The free end of a cleaning roller turns on this journal. It sits in a plastic end cap and turns with it.

The cap, in acetal, has a blind bore 2.95 mm across and 10.1 deep. Measured outward from the cap's face, an oil-soaked sintered bush begins at 0.2 and ends at 4.2, against a closed wall. Its bore is 3 H7. The owner pulls the roller out of the bush now and then and pushes it back by feel.

Speed is 1,200 rpm. If something jams right at this end, 0.12 N m at 19 mm radius puts 6.3 N across the journal. Fine dust gets near it. Volume: 60,000 a year.

A steel pin does this job, and C10C wire on a cold header gives it cheaply and without chips. Nickel plating keeps it from rusting.

The diameter is 2.97: 0.03 of play in the bush, and 0.02 of press in the cap. So light a press could creep loose in acetal, so the buried part has a straight knurl from 1 to 9 mm from its inner end. Its 24 ribs are rolled up, again without chips, to 3.08 across the crests (3.05 to 3.10 will do), and bite (3.08 - 2.95)/2 = 0.065 into the wall of the bore. The knurl ends 1.1 inside the cap, clear of the bush.

At 14 mm long it fills the 10.1 bore and stands out by 3.9. That uses 3.7 of the bush and stays 0.3 short of the closed wall. The jam load acts about 2 mm outside the cap: 6.3 × 2.05 = 13 N mm, or 5 MPa in bending. Pressure in the bush is 6.3/(3 × 3.7) = 0.6 MPa. Both are small.

Chamfers of 0.2 on both ends help it into cap and bush.

The part in build123d (millimetres):

```python
"""Idle pin."""

from functools import cache
from build123d import *

ORIGIN = (0, 0)
STEEL_PLAY = 0.03
IDLE_PIN = 3
IDLE_PIN_L = 14
KNURL_D, KNURL_RIBS, KNURL_GROOVE = 3.08, 24, 0.21  # across the crests, 3.05 to 3.10; the last is the side of a square set on its corner
KNURL_ENDS = (1, 9)  # from the pin's inner end


def outline(points, radius=0):
    """A polygon; a third number in a point, or else radius, rounds that corner."""
    with BuildSketch() as sketch:
        with BuildLine():
            Polyline(*[p[:2] for p in points], close=True)
        make_face()
        for p in points:
            if r := p[2] if len(p) > 2 else radius:
                fillet(sketch.vertices().sort_by_distance((p[0], p[1], 0))[0], r)
    return sketch.sketch


def turned(points, at=ORIGIN):
    """A half section (radius, z) revolved about an upright axis."""
    with BuildPart() as body:
        revolve(Plane.XZ * outline(points), Axis.Z)
    return Pos(*at) * body.part


def join(*solids):
    add(list(solids))


def idle_pin_section():
    r, crest, (low, high) = (IDLE_PIN - STEEL_PLAY) / 2, KNURL_D / 2, KNURL_ENDS
    return [(0, 0), (r - 0.2, 0), (r, 0.2), (r, low), (crest, low), (crest, high), (r, high), (r, IDLE_PIN_L - 0.2), (r - 0.2, IDLE_PIN_L), (0, IDLE_PIN_L)]


@cache
def make_idle_pin():
    """z = 0 is the end at the bottom of the cap's bore; the cap's face lies at z = 10.1, beyond the knurl."""
    with BuildPart() as pin:
        join(turned(idle_pin_section()))
        with BuildSketch(Plane.XY.offset(KNURL_ENDS[0])):  # the knurl's grooves; their metal makes the ribs
            with PolarLocations(KNURL_D / 2, KNURL_RIBS):
                Rectangle(KNURL_GROOVE, KNURL_GROOVE, rotation=45)
        extrude(amount=KNURL_ENDS[1] - KNURL_ENDS[0], mode=Mode.SUBTRACT)
    return pin.part


result = make_idle_pin()
```
